Design the front face of a bench instrument. Sizes are in mm: x forward from the case seam, y from the middle, z from the bench.
- Its rear edge meets a case 500 wide, from z = 30 to 600, with 10 corner radii, across a gap of 1.
- Four fixing blocks, 30 tall and 20 deep, are cemented inside its side walls at z = 200 and 430, and reach back to the seam.
- A separate grille, flush with the face, fills z = 95.5 to 162.5 over the full width. It wraps round the sides to 44.5 from the rear edge.
- Behind the grille, at y = 186 and z = 113, a button's face stands 73 forward of the seam and should be about flush.
- Cooling air enters a slotted wall at z = 467 to 531; leave at least 10 000 mm² open there.
- Leave a whole patch of at least 65 x 18 for a badge beside the vents.
- Yearly need: 400.

A shallow, open-backed shell this size suits thermoforming: one cheap mould and a router for the openings. I use ABS with a 3.6 mm wall, 3° of draft on the sides so that it leaves the mould, and 8 mm radii round the front.

The face is crowned to a 1400 mm radius and is 84 mm deep in the middle. At y = 186 the crown has fallen 12.4 mm, so with the seam gap the face stands 72.6 mm forward, close to the button. Top and bottom slope back 25 mm over the last 58 mm.

Eight slots, 5 mm high at 9 mm pitch, face the air inlet and give about 18 000 mm². Webs 3 mm wide every 72 mm tie the thin bars between them. Two of the slots are interrupted to leave a patch 76 mm wide for the badge.

The grille opening is 68 mm high. It stops 44 mm from the rear edge, so the side walls still join the upper and lower parts.

The model, in CadQuery:

```python
"""Bezel. x = 0 is its rear edge, 1 in front of the case seam, and the face lies toward -x; y and z are as in the brief."""

import math
import cadquery as cq


def row(count, pitch, middle=0):
    return [middle + (i - (count - 1) / 2) * pitch for i in range(count)]


WIDTH = 500
BOTTOM = 30
TOP = 600
SIDE = WIDTH / 2
CORNER_R = 10
BEZEL_DEPTH, CROWN_R, BROW_H, BROW_DEPTH, BEZEL_WALL, BEZEL_R = 84, 1400, 58, 25, 3.6, 8
DRAFT = 3  # on the bezel's sides
SLOT_PITCH, SLOT_END, WEB, WEBS = 9, -44, 3, row(5, 72)
VENT_Z, VENT_SLOT, BADGE_Y = 499, 5, (142, 218)
GRILLE_Z = 129
GRILLE_H = 68


def bezel_form(inset):
    """The solid under the bezel's outer face, or under a face that lies inset below it."""
    nose, slope = inset - BEZEL_DEPTH, BROW_DEPTH / BROW_H
    knee = BROW_H + inset * math.tan(math.atan(slope) / 2)
    back, rise = 10, (10 - nose) / slope
    points = [
        (back, TOP - knee + rise),
        (nose, TOP - knee),
        (nose, BOTTOM + knee),
        (back, BOTTOM + knee - rise),
    ]
    side_view = cq.Sketch().polygon(points + points[:1]).vertices("<X").fillet(20 - inset)
    crown = CROWN_R - BEZEL_DEPTH
    crowned = (
        cq.Workplane("XZ")
        .placeSketch(side_view)
        .revolve(30, (crown, 0, 0), (crown, 1, 0))
        .rotate((crown, 0, 0), (crown, 0, 1), -15)
    )

    outlines = []
    for depth in (0, 100):
        less = 2 * (inset + depth * math.tan(math.radians(DRAFT)))
        outline = cq.Sketch().rect(WIDTH - less, TOP - BOTTOM - less).vertices().fillet(CORNER_R - inset)
        outlines.append(outline.moved(cq.Location(cq.Vector(0, 0, -depth))))
    drafted = (
        cq.Workplane("YZ", origin=(0, 0, (TOP + BOTTOM) / 2))
        .placeSketch(*outlines)
        .loft(ruled=True)
    )

    form = crowned.intersect(drafted)
    front = [e for f in form.faces().vals() if f.normalAt().normalized().x < -0.5 for e in f.Edges()]
    rim = [e for e in front if sum(e.isSame(other) for other in front) == 1]
    return form.newObject(rim).fillet(BEZEL_R - inset)


def slot_runs(heights, blank):
    """(y0, y1, z) of the slots between the webs; blank(z) gives the stretch that stays whole at that height."""
    runs = []
    for z in heights:
        lands = sorted([(y - WEB / 2, y + WEB / 2) for y in WEBS if not any(a - 8 < y < b + 8 for a, b in blank(z))] + blank(z))
        ends = [-SIDE - 5, *(y for land in lands for y in land), SIDE + 5]
        runs += [(y0, y1, z) for y0, y1 in zip(ends[::2], ends[1::2])]
    return runs


VENT_RUNS = slot_runs(row(8, SLOT_PITCH, VENT_Z), lambda z: [BADGE_Y] if 0 < z - VENT_Z < 2 * SLOT_PITCH else [])


def louvres(runs, width, floor):
    outline = cq.Workplane("YZ", origin=(floor, 0, 0))
    for y0, y1, z in runs:
        outline = outline.moveTo((y0 + y1) / 2, z).slot2D(y1 - y0, width)
    return outline.extrude(-BEZEL_DEPTH)


grille = cq.Workplane("XY", origin=(SLOT_END - 50, 0, GRILLE_Z)).box(100, 2 * WIDTH, GRILLE_H)

result = (
    bezel_form(0)
    .cut(bezel_form(BEZEL_WALL))
    .cut(louvres(VENT_RUNS, VENT_SLOT, SLOT_END))
    .cut(grille)
)
```
